Carry a small petrol engine between two steel rails inside a vehicle's drum. Measure from the middle of the engine's sump, which is 80 mm long and 110 mm wide and hangs 46 mm below the carrying surface. Four rubber mounts, 30 mm across with M8 studs, stand 45 mm either way along the crankshaft and 81 mm either way across it. The rails run along the crankshaft, 163 mm to each side; they are 31.75 mm square with 6 mm corner radii. A frame plate stands 71.5 mm away at the pump end. At the fan end an air baffle stands 1 mm above the surface, its outer face 144.5 mm away, and little air should slip round under it. The mounts carry 25 kg, tripled by bumps. We need four a year.

Everything sits on one level, so a flat plate will do: S355 sheet, laser cut and welded to the rails. It is 336 mm wide, which puts its edges on the flat tops of the rails and leaves a strip beside them for the weld.

Lengthways it runs from half a millimetre short of the frame plate to just past the baffle, 216 mm in all, which leaves only the baffle's 1 mm gap. The sump passes through a 92 × 122 mm window, which gives it 6 mm of play all round as the engine rocks on its rubber. The studs get 9 mm holes.

The window sets the thickness. Beside it 124 mm of sheet is left. Each pair of mounts brings 368 N at 72 mm from where the rail's flat top begins, so 3.04 mm sheet bends at 26,500 / 191 = 139 MPa on average. If the narrow 25 mm strip takes half, it sees 344 MPa, only just under the yield of 355 MPa; 1.9 mm sheet would fail.

CAD program (CadQuery, mm):

```python
"""Engine tray. The middle of the sump is at x = -125, y = 0; the pump end points to +x, and the carrying surface is the top, at z = 3.04."""

import cadquery as cq

SHEET = 3.04
CLEARANCE = {3: 3.4, 4: 4.5, 5: 5.5, 6: 6.6, 8: 9, 10: 11, 12: 13.5}
TRAY_HALF = 168
ENGINE_TRAY = (-270, -54)
ENGINE_X = -20
ENGINE_FEET = [(x, y) for x in (-60, -150) for y in (-81, 81)]
CYLINDER_X = -105
SUMP_L = 80
SUMP_W = 110
SUMP_PLAY = 6

MOUNT_SPOTS = [(ENGINE_X + x, y) for x, y in ENGINE_FEET]

x0, x1 = ENGINE_TRAY
sump_opening = (
    cq.Workplane("XY")
    .center(ENGINE_X + CYLINDER_X, 0)
    .rect(SUMP_L + 2 * SUMP_PLAY, SUMP_W + 2 * SUMP_PLAY)
    .extrude(SHEET)
    .edges("|Z")
    .fillet(12)
)
tray = (
    cq.Workplane("XY")
    .center((x0 + x1) / 2, 0)
    .rect(x1 - x0, 2 * TRAY_HALF)
    .extrude(SHEET)
    .edges("|Z")
    .fillet(6)
    .cut(sump_opening)
)
mount_holes = cq.Workplane("XY").pushPoints(MOUNT_SPOTS).circle(CLEARANCE[8] / 2).extrude(SHEET)

result = tray.cut(mount_holes)
```
